A sprayer's pressure block: paint enters from the pump, is filtered and leaves for the gun. Origin: the lower fixing screw on the machine's side face; x forward, y outward, z up, in mm.

- Fixings: M8 at z = 0 and 66.
- Inlet: G 1/4 from the rear, at x -60, y 23, z 25.
- Filter: 126 long, 25.8 flange, upright at x 35, y 29. Its M30 x 1.5 cap has a roof 38 above the block's top; O-ring 27.5 x 2.
- Outlet: G 1/4, after the filter, 45° between forward and outward.
- Prime valve: M16 x 1.5, from y 54.5 inward, at x 35, z 4; it drains down to an M10 x 1 barb.
- Pressure control: 3 mm plunger at x -46, y 23, z 74, leaning back 30°; two M4 screws 18 apart.
- Gauge port: M10 x 1 from the outer face, at x -18, z 25; closed with a taper plug.
- 22.7 MPa, water-based paint. 4,000 a year.

All the ports can be reached by straight drillings, so one solid block replaces pipes and joints. Wrought aluminium 6061-T6 has no casting pores to leak at 22.7 MPa. It is sawn from an extruded section, a 58 mm round tower joined to a 47 mm thick block, then milled, drilled and anodised.

An 8.5 mm gallery runs forward from the inlet, past the plunger's bore, to below the filter. A 6 mm riser, drilled from underneath and plugged, lifts the paint to the filter's floor. That floor is 126 - 38 = 88 mm below the top, so the cap holds the filter down.

The prime valve opens from the riser, and a separate 5 mm drilling takes its return down to the barb.

The rear top is milled to a 30 degree slope, square to the plunger. The fixing screws are sunk 10 mm. Round the cap's 31.4 mm seal bore the 48 mm collar sees about 69 MPa, a quarter of yield.

The model, in OpenSCAD:

```openscad
/*
Manifold, in the machine's frame: x forward, y to the machine's left, z up.

It sits on the machine's right side, so the brief's outward is -y here; the brief's origin is at (40, -61, 227).
*/

$fn = 96;
eps = 0.1;

TAN30 = tan(30);
PORT = 13.16;
PORT_HOLE = 11.8;
BELL_HALF = 61;
MANIFOLD_SCREWS = [[40, 227], [40, 293]];
TOWER_X = 75;
TOWER_Y = -90;
TOWER_R = 29;
COLLAR_R = 24;
SHOULDER_Z = 335;
TOWER_TOP = 360;
TOWER_FN = 192;
BLOCK_BACK = -20;
BLOCK_Y = -108;
BLOCK_BOTTOM = 208;
FLAT_Y = -115.5;
GALLERY_Y = -84;
GALLERY_Z = 252;
PRIME_Z = 231;
RETURN_Y = -99;
FILTER_FLOOR = 272;
KNOB_LEAN = 30;
CONTROL = [-6, GALLERY_Y, 301];
OUTLET_Z = 320;
OUTLET_SPOT = 2;
GAUGE_PLUG = [22, BLOCK_Y, GALLERY_Z];
PRIME = [TOWER_X, FLAT_Y, PRIME_Z];
PRIME_SEAT = -20.5;
CONTROL_SCREWS = [-9, 9];

// Height of the sloping control face at x
function slope_z(x) = CONTROL.z + (x - CONTROL.x) * tan(KNOB_LEAN);
BLOCK_TOP = slope_z(30);

// A round body from [diameter, z] corners
module spun(profile) {
    rotate_extrude()
        polygon([for (p = profile) [p[0] / 2, p[1]]]);
}

// A drill body that starts at the origin and runs along +z; tap is [diameter, length]
module bore(d, depth, tap = undef, flat = false, lead = 0) {
    wide = d + 2 * lead * TAN30;
    mouth = !is_undef(tap) ? [[tap[0], -eps], [tap[0], tap[1]], [d, tap[1]]]
          : lead > 0 ? [[wide, -eps], [wide, 0], [d, lead]]
          : [[d, -eps]];
    spun(concat(
        [[0, -eps]],
        mouth,
        [[d, depth], [0, depth + (flat ? 0 : 0.3 * d)]]
    ));
}

// A blind metric hole, drilled three pitches past its thread
module tapped(d, pitch, length) {
    bore(d - pitch, length + 3 * pitch, tap = [d, length]);
}

module tower_bores() {
    translate([TOWER_X, TOWER_Y, TOWER_TOP]) rotate([180, 0, 0]) {
        bore(31.4, 4, flat = true, lead = 1);
        bore(28.5, 23, tap = [30, 19.5], flat = true);
        bore(26, TOWER_TOP - FILTER_FLOOR, flat = true);
    }
}

module manifold_face() {
    for (s = MANIFOLD_SCREWS)
        translate([s[0], BLOCK_Y, s[1]]) rotate([-90, 0, 0]) {
            bore(15, 10, flat = true);
            bore(9, -BLOCK_Y - BELL_HALF + eps);
        }
    translate(GAUGE_PLUG) rotate([-90, 0, 0]) {
        bore(13, 1, flat = true);
        bore(9, 13, tap = [10, 10.5]);
        bore(5, GALLERY_Y - BLOCK_Y);
    }
    translate(PRIME) rotate([-90, 0, 0]) {
        bore(16.5, 2.6, flat = true, lead = 0.6);
        bore(14.5, 4 - PRIME_SEAT, tap = [16, 12.5], flat = true);
        bore(4, GALLERY_Y - FLAT_Y);
    }
}

module manifold_end() {
    translate([BLOCK_BACK, GALLERY_Y, GALLERY_Z]) rotate([0, 90, 0]) {
        bore(PORT_HOLE, 16, tap = [PORT, 12]);
        bore(8.5, TOWER_X - BLOCK_BACK + 1);
    }
}

module manifold_under() {
    // Return port
    translate([TOWER_X, RETURN_Y, BLOCK_BOTTOM]) {
        bore(9, 12, tap = [10, 10]);
        bore(5, PRIME_Z - BLOCK_BOTTOM - 3);
    }
    // Riser
    translate([TOWER_X, GALLERY_Y, BLOCK_BOTTOM]) {
        bore(9, 12, tap = [10, 10]);
        bore(6, FILTER_FLOOR - BLOCK_BOTTOM + 1);
    }
}

module manifold_slope() {
    translate(CONTROL) rotate([0, -KNOB_LEAN, 0]) rotate([180, 0, 0]) {
        bore(6.3, 2.7, flat = true, lead = 0.6);
        bore(4.5, 53);
        for (x = CONTROL_SCREWS)
            translate([x, 0, 0]) tapped(4, 0.7, 12);
    }
}

module manifold_outlet() {
    translate([TOWER_X, TOWER_Y, OUTLET_Z]) rotate([0, 0, -45]) {
        translate([TOWER_R, 0, 0]) rotate([0, -90, 0])
            bore(21, OUTLET_SPOT, flat = true);
        translate([TOWER_R - OUTLET_SPOT, 0, 0]) rotate([0, -90, 0])
            bore(PORT_HOLE, 22, tap = [PORT, 19.4], flat = true);
    }
}

// The block runs into the round tower, which has a flat on its outer side for the prime valve
module outline() {
    difference() {
        union() {
            translate([BLOCK_BACK, BLOCK_Y])
                square([TOWER_X - BLOCK_BACK, -BELL_HALF - BLOCK_Y]);
            translate([TOWER_X, TOWER_Y])
                circle(r = TOWER_R, $fn = TOWER_FN);
        }
        translate([TOWER_X - 30, FLAT_Y - 10])
            square([60, 10]);
    }
}

difference() {
    translate([0, 0, BLOCK_BOTTOM])
        linear_extrude(TOWER_TOP - BLOCK_BOTTOM)
            outline();

    // Tower shoulder and collar, above the block
    translate([TOWER_X, TOWER_Y, 0])
        spun([
            [2 * TOWER_R + 0.1, BLOCK_TOP],
            [240, BLOCK_TOP],
            [240, TOWER_TOP + eps],
            [2 * COLLAR_R, TOWER_TOP + eps],
            [2 * COLLAR_R, SHOULDER_Z + TOWER_R - COLLAR_R],
            [2 * TOWER_R + 0.1, SHOULDER_Z - 0.05]
        ], $fn = TOWER_FN);

    // Sloping control face
    rotate([90, 0, 0])
        linear_extrude(130)
            polygon([
                [BLOCK_BACK - 1, slope_z(BLOCK_BACK - 1)],
                [31, slope_z(31)],
                [31, TOWER_TOP + 1],
                [BLOCK_BACK - 1, TOWER_TOP + 1]
            ]);

    tower_bores();
    manifold_face();
    manifold_end();
    manifold_under();
    manifold_slope();
    manifold_outlet();
}
```
